A pool cleaner's cord has a swivel that floats on the water. This part is the swivel's lower body and its float.

- Datum: the joint with the lid, which closes it watertight; z runs up into the lid.
- The lid's slip ring, 22 mm across, hangs down the middle to z -36.5. A sleeve 27 mm across surrounds it to z -20.5.
- A cord, 7 mm over its jacket, enters at the bottom on the same axis. Behind its end is a crimped ring, 10 mm across and 6 mm long. The entry must be sealed with poured resin.
- Cord and slip-ring leads are joined inside; leave 15 mm or more for that.
- Lid and fittings weigh about 100 g, and the whole must float.
- Pull on the cord: 50 N.
- IP68; sun and chlorinated water.
- 20,000 a year.

Floating is the main demand, and a sealed hollow body does it without foam. ABS moulds into a deep cup and welds to a lid of the same plastic. Plain ABS turns brittle in the sun, so the case is moulded in a UV-stabilised grade. The lid floats in the same sun, so its designer is asked for the same grade, and the weld still joins like to like.

The plan is a middle barrel with a float on each side, all with a 17 mm radius; the floats are centred 42 mm out. At 76 mm deep the cup displaces about 235 cm³ and weighs about 70 g, so it lifts roughly 165 g against the 100 g it carries.

Walls are 2.8 mm, with 0.7° of draft so that the deep core pulls out. Inside corners are rounded by 1.3 mm.

The cord enters through a 7.1 mm hole, which the 10 mm ring cannot pass. The floor takes the 50 N over π × 10 × 2.8 = 88 mm², or 0.6 MPa. Round the ring stands a cup, 17 mm across and 16 mm high, which holds the resin while it sets. From its rim to the slip ring remain about 20 mm for joining the leads.

The model, in build123d:

```python
"""Swivel case, moulded in UV-stabilised ABS."""

import math
from build123d import *

DRAFT = 0.7
FILLET = 1.3
CORD_D = 7
SWIVEL_L = 76
SWIVEL_R = 17
SWIVEL_LOBE = 42
SWIVEL_WAIST = 8.5
SWIVEL_WALL = 2.8
CUP_D = 17
CUP_H = 16


def outline(points, plane=Plane.XY, corner=0):
    """A polygon on a plane, with rounded corners if asked."""
    if sum(a[0] * b[1] - a[1] * b[0] for a, b in zip(points, points[1:] + points[:1])) < 0:
        points = points[::-1]
    face = Face(Wire.make_polygon([(u, v, 0) for u, v in points]))
    return plane * (face.fillet_2d(corner, face.vertices()) if corner else face)


def peg(d, start, way, length, draft=DRAFT):
    """A round boss or core pin: d across at its start, narrower at its end."""
    plane = Plane(start, z_dir=way)
    if not draft:
        return Solid.make_cylinder(d / 2, length, plane)
    return Solid.make_cone(d / 2, d / 2 - length * math.tan(math.radians(draft)), length, plane)


UP = (0, 0, 1)


def polar(r, angle, z=0):
    return (r * math.cos(math.radians(angle)), r * math.sin(math.radians(angle)), z)


def corners(part, inside=True):
    """The edges at which two faces meet in a sharp inside corner, or in an outside one."""
    beside = {}
    for face in part.faces():
        for edge in face.edges():
            beside.setdefault(edge, []).append(face)
    normals = {edge: [faces[k].normal_at(edge @ 0.5) for k in (0, -1)] for edge, faces in beside.items()}
    return ShapeList(edge for edge, (a, b) in normals.items() if a.get_angle(b) > 50 and part.is_inside(edge @ 0.5 + (a - b) * 0.1) == inside)


def rounded(body, radius, low=-math.inf, high=math.inf):
    """A body with its outside corners rounded between two heights. Taken from a moulding, it leaves fillets."""
    return body.solid().fillet(radius, corners(body, inside=False).filter_by(lambda edge: low < edge.center().Z < high))


def swivel_plan(inset):
    """A barrel for the slip ring between two floats."""
    with BuildSketch(mode=Mode.PRIVATE) as plan:
        near, far = SWIVEL_WAIST, SWIVEL_R
        Circle(far)
        slope = math.degrees(math.acos((far - near) / (SWIVEL_LOBE - SWIVEL_R + 3)))
        flank = [(SWIVEL_R - 3 - polar(near, slope)[0], polar(near, slope)[1]), (SWIVEL_LOBE - polar(far, slope)[0], polar(far, slope)[1])]
        with PolarLocations(0, 2):
            add([outline(flank + [(u, -v) for u, v in flank[::-1]]), Pos(SWIVEL_LOBE, 0) * Face(Wire.make_circle(far))])
        fillet(vertices().filter_by(lambda v: abs(v.X) < SWIVEL_R and abs(v.Y) > 1), FILLET)  # at the waists
    return Face(plan.sketch.face().outer_wire().offset_2d(-inset)) if inset else plan.sketch.face()


SWIVEL_FLOOR = SWIVEL_WALL - SWIVEL_L


def cup_room(inset):
    """The long cord ends in this cup, behind a crimped ferrule."""
    return rounded(peg(CUP_D - 4 - 2 * inset, (0, 0, SWIVEL_FLOOR), UP, CUP_H - 20 * inset, -DRAFT), FILLET, high=SWIVEL_FLOOR + 1)


def drafted(plan, height):
    """A plan drawn up or down, narrower at its far end."""
    return Solid.extrude_taper(plan if plan.normal_at().Z * height > 0 else -plan, Vector(0, 0, height), DRAFT)


with BuildPart() as case:
    add(drafted(swivel_plan(0), -SWIVEL_L))
    add(drafted(swivel_plan(SWIVEL_WALL), SWIVEL_FLOOR), mode=Mode.SUBTRACT)
    add(peg(CUP_D, (0, 0, SWIVEL_FLOOR), UP, CUP_H))
    fillet(corners(case.part), FILLET)
    add([cup_room(0), peg(CORD_D + 0.1, (0, 0, -SWIVEL_L), UP, SWIVEL_WALL, 0)], mode=Mode.SUBTRACT)

result = case.part
```
